- Gives a dividing head quick steps of 2, 3, 4, 6, 8, 12 and 24 to the turn, and shows the spindle's angle to 1°.
- Datum: the tilt axis; distances run forward along the spindle.
- Spindle: 54 mm pilot from 51 to 58 mm, in front of a 75 mm flange whose face is at 51 mm. Six M4 threads on a 65 mm circle.
- Locking pin: 5.99 mm across, 62 mm from the spindle's axis. It comes from behind, stops with its shoulder at 46 mm and reaches 54.4 mm. Its last 2.5 mm are tapered.
- Bearing holder: fixed, with a lip 82.5 mm across that ends at 50 mm. Chips must not get past it.
- A fixed pointer is read from above, at 47 mm.
- Room: 150 mm across, to clear the base when tilted. The chuck's flange starts at 72 mm, its bolt heads at 64 mm and its hub, 55 mm across, at 58 mm.
- Load: 40 Nm, or 40 / 0.062 = 645 N on the pin. Coolant.
- 600 a year.

The smallest number that 2, 3, 4, 6, 8 and 12 all divide is 24, so one circle of 24 holes gives every quick step.

The plate is C45, turned from a laser-cut ring and then drilled. The 24 holes are also reamed to 6 mm H7, as a drill alone would leave the 5.99 mm pin too much play. At 142 mm across it leaves 6 mm of steel outside the holes. It is 11 mm thick, and the pin's parallel part bears over about 5.6 mm of that. At 645 N this is 645 / (6 × 5.6) = 19 MPa. The holes go right through, so the pin can push chips on towards the open front. Each is chamfered 0.3 mm.

A recess in the back, 83 mm across and 5 mm deep, lets the plate sit on the flange. It also surrounds the holder's lip with a gap of 0.25 mm, which keeps chips out.

The rim has 360 ticks, 1.24 mm apart. They start at the rear edge, under the pointer. Lengths of 2.5, 4 and 5 mm mark single degrees, fives and tens. Without figures all 36 tens look alike, and an angle can only be counted, not read. So each ten carries its figure, from 0 to 350, 3 mm high and engraved 0.2 mm deep, on the 6 mm of rim in front of the ticks. The longest are 6 mm wide, and the tens stand 12.4 mm apart. The count rises as the crank is turned clockwise.

The model, in CadQuery:

```python
"""Direct plate. z runs backward along the spindle from the tilt axis: the front, 57 mm forward, is at z = -57."""

import cadquery as cq
from math import cos, radians, sin


def polar(r, angle):
    return r * cos(radians(angle)), r * sin(radians(angle))


FLANGE_X = -51
MAZE_D = 83
DIAL_D, DIAL_BORE, DIAL_FRONT, DIAL_REAR = 142, 54, -57, -46
DIAL_HOLES, DIAL_HOLE_D, PIN_Z = 24, 6, 62
DIAL_SCREWS, DIAL_PCD = 6, 65
TICK_R, TICK_DEPTH = 0.5, 0.08
FIGURE_H, FIGURE_W, FIGURE_LINE, FIGURE_DEPTH = 3, 1.6, 0.4, 0.2
FIGURE_Z, FIGURE_TURN = DIAL_FRONT + 3.25, 1.8  # midway from chamfer to ticks; degrees from one digit to the next
# Straight strokes of the digits 0 to 9: each runs from (across, up) to (across, up), counted in half digits
STROKES = ("0020 2022 0222 0002", "1012", "0222 2122 0121 0001 0020", "0222 2022 0121 0020", "0102 0121 2022",
           "0222 0102 0121 2021 0020", "0222 0002 0121 2021 0020", "0222 2022", "0222 0002 2022 0121 0020",
           "0222 0102 2022 0121 0020")
EDGE, FINE_EDGE = 0.5, 0.3  # chamfers on the edges that a hand meets


def tick_length(degree):
    return 5 if degree % 10 == 0 else 4 if degree % 5 == 0 else 2.5


def digit_cutter(digit):
    """Cuts one digit into the rim at the x axis, with its top towards the ticks."""
    across, up = (FIGURE_W - FIGURE_LINE) / 2, (FIGURE_H - FIGURE_LINE) / 2
    cutter = cq.Workplane("XY")
    for stroke in STROKES[digit].split():
        left, low, right, high = (int(step) - 1 for step in stroke)
        middle = (DIAL_D / 2, across * (left + right) / 2, FIGURE_Z + up * (low + high) / 2)
        cutter = cutter.union(
            cq.Workplane("XY", origin=middle)
            .box(2 * FIGURE_DEPTH, across * (right - left) + FIGURE_LINE, up * (high - low) + FIGURE_LINE)
        )
    return cutter


plate = (
    cq.Workplane("XY", origin=(0, 0, DIAL_FRONT))
    .circle(DIAL_D / 2)
    .extrude(DIAL_REAR - DIAL_FRONT)
    .faces("<Z").edges().chamfer(EDGE)
    .faces(">Z").workplane(origin=(0, 0, 0))
    .hole(MAZE_D, DIAL_REAR - FLANGE_X)
    .faces(">Z").edges().chamfer(EDGE)
    .faces(">Z").workplane(offset=FLANGE_X - DIAL_REAR, origin=(0, 0, 0))
    .cskHole(DIAL_BORE, DIAL_BORE + 2 * EDGE, 90)
)

for side in (">Z", "<Z"):
    plate = (
        plate.faces(side).workplane(origin=(0, 0, 0))
        .polarArray(PIN_Z, 0, 360, DIAL_HOLES)
        .cskHole(DIAL_HOLE_D, DIAL_HOLE_D + 2 * FINE_EDGE, 90)
    )

plate = (
    plate.faces(">Z").workplane(offset=FLANGE_X - DIAL_REAR, origin=(0, 0, 0))
    .polarArray(DIAL_PCD / 2, 0, 360, DIAL_SCREWS)
    .hole(4.5)
)

for length in {tick_length(degree) for degree in range(10)}:  # a tick at each degree
    ticks = (
        cq.Workplane("XY", origin=(0, 0, DIAL_REAR))
        .pushPoints([polar(DIAL_D / 2 + TICK_R - TICK_DEPTH, degree)
                     for degree in range(360) if tick_length(degree) == length])
        .circle(TICK_R)
        .extrude(-length)
    )
    plate = plate.cut(ticks)

cutters = [digit_cutter(digit) for digit in range(10)]
figures = cq.Workplane("XY")
for degree in range(0, 360, 10):  # from the y axis, and rising as the crank is turned clockwise
    digits = str(degree)
    for k, digit in enumerate(digits):
        angle = 90 - degree + FIGURE_TURN * (k - (len(digits) - 1) / 2)
        figures.add(cutters[int(digit)].rotate((0, 0, 0), (0, 0, 1), angle))
plate = plate.cut(figures)

result = plate
```
